- The moving output tube of an electric cylinder. It links the carrier inside to the threaded end piece outside.
- Datum: the seat of the end piece, whose M40 x 1.5 plug reaches 22 mm in.
- Carrier: its front face lies 295 mm behind the datum. It has a pilot bore 50 mm across and 5 mm deep, then an M45 x 1.5 thread to 22 mm. Behind the thread it is open, 50 mm across, up to the ball nut, which begins at 25 mm.
- Outside: slides at 333 mm/s through a dry PTFE-lined bush of 50 mm bore, and a wiper.
- Inside: clears a turning 32 mm ball screw, and guides the plastic sleeve on its tip, 37.6 mm across.
- Loads: 6.4 kN push or pull, and 200 N across, 52 mm ahead of the datum. At full stroke the bush's front edge is 225 mm behind the datum.
- Factory dust on the exposed part; 500 needed yearly.

Both surfaces of this tube are slideways. I start from cylinder tube already honed to 38 mm H8, in S355-grade steel, and turn the outside true to that bore. The outside is then ground to 49.92 mm and given 0.02 mm of hard chrome, which makes 49.96 mm for the bush and resists the dust.

The rod is 318 mm long: 295 to the carrier and 23 inside it. The full diameter enters the pilot by 5 mm and centres the joint; the M45 x 1.5 thread then pulls up against a shoulder. The relief behind that thread is the weakest section, 42.7 mm over the 38 mm bore. It carries 6,400 N / 298 mm² = 21.5 MPa.

In front, an M40 x 1.5 thread in a 28 mm deep bore takes the plug with room to spare. The side load bends the tube at the bush by 200 N x 277 mm = 55 Nm, or 7 MPa.

The model, in FreeCAD:

```python
"""Rod. Both of its threads are drawn up against a shoulder, with thread locker."""

import FreeCAD as App
import Part
from FreeCAD import Vector

STROKE = 200
RESERVE = 5  # from each end of the stroke to its bumper; the drive brakes from full speed in 4
EXTENDED = 30
LEAD_IN = 0.5
RELIEF_W, RELIEF = 3.15, 2.3  # relief groove at the M45 thread's shoulder: width, and less on the diameter
ROD_D = 50
FRONT_BUMPER_L = 20
FRONT_BUMPER_Z = -24
ROD_M, ROD_THREAD_L, ROD_PILOT_L = 45, 18, 5
CARRIER_X = FRONT_BUMPER_Z + FRONT_BUMPER_L + RESERVE + STROKE - EXTENDED
ROD_X = -124
ROD_BORE = 38  # honed cylinder tube, H8
ROD_PLAY, CHROME = 0.04, 0.02  # f7 over its hard chrome
ROD_L = CARRIER_X + ROD_PILOT_L + ROD_THREAD_L - ROD_X
PLUG_M = 40
PLUG_SEAT_L = 28
ROD_OD = ROD_D - ROD_PLAY - 2 * CHROME
ROD_TAIL = [(ROD_OD, ROD_L - ROD_THREAD_L - LEAD_IN), (ROD_OD - 2 * LEAD_IN, ROD_L - ROD_THREAD_L),
            (ROD_M, ROD_L - ROD_THREAD_L), (ROD_M, ROD_L - 1), (ROD_M - 2, ROD_L)]


def half_section(outline):
    """The face that is revolved about z."""
    points = [Vector(d / 2, 0, z) for d, z in outline]
    return Part.Face(Part.makePolygon(points + points[:1]))


def ring(outer, inner, z0, z1):
    return half_section([(outer, z0), (outer, z1), (inner, z1), (inner, z0)])


shoulder = ROD_L - ROD_THREAD_L
rod = half_section([(ROD_OD - 2 * LEAD_IN, 0), (ROD_OD, LEAD_IN), *ROD_TAIL,
                    (ROD_BORE + 2, ROD_L), (ROD_BORE, ROD_L - 1), (ROD_BORE, PLUG_SEAT_L),
                    (PLUG_M, PLUG_SEAT_L), (PLUG_M, LEAD_IN), (PLUG_M + 2 * LEAD_IN, 0)]
                   ).revolve(Vector(0, 0, 0), Vector(0, 0, 1), 360)
groove = ring(ROD_M, ROD_M - RELIEF, shoulder, shoulder + RELIEF_W).revolve(
    Vector(0, 0, 0), Vector(0, 0, 1), 360)

result = rod.cut(groove).removeSplitter()
Part.show(result)
```
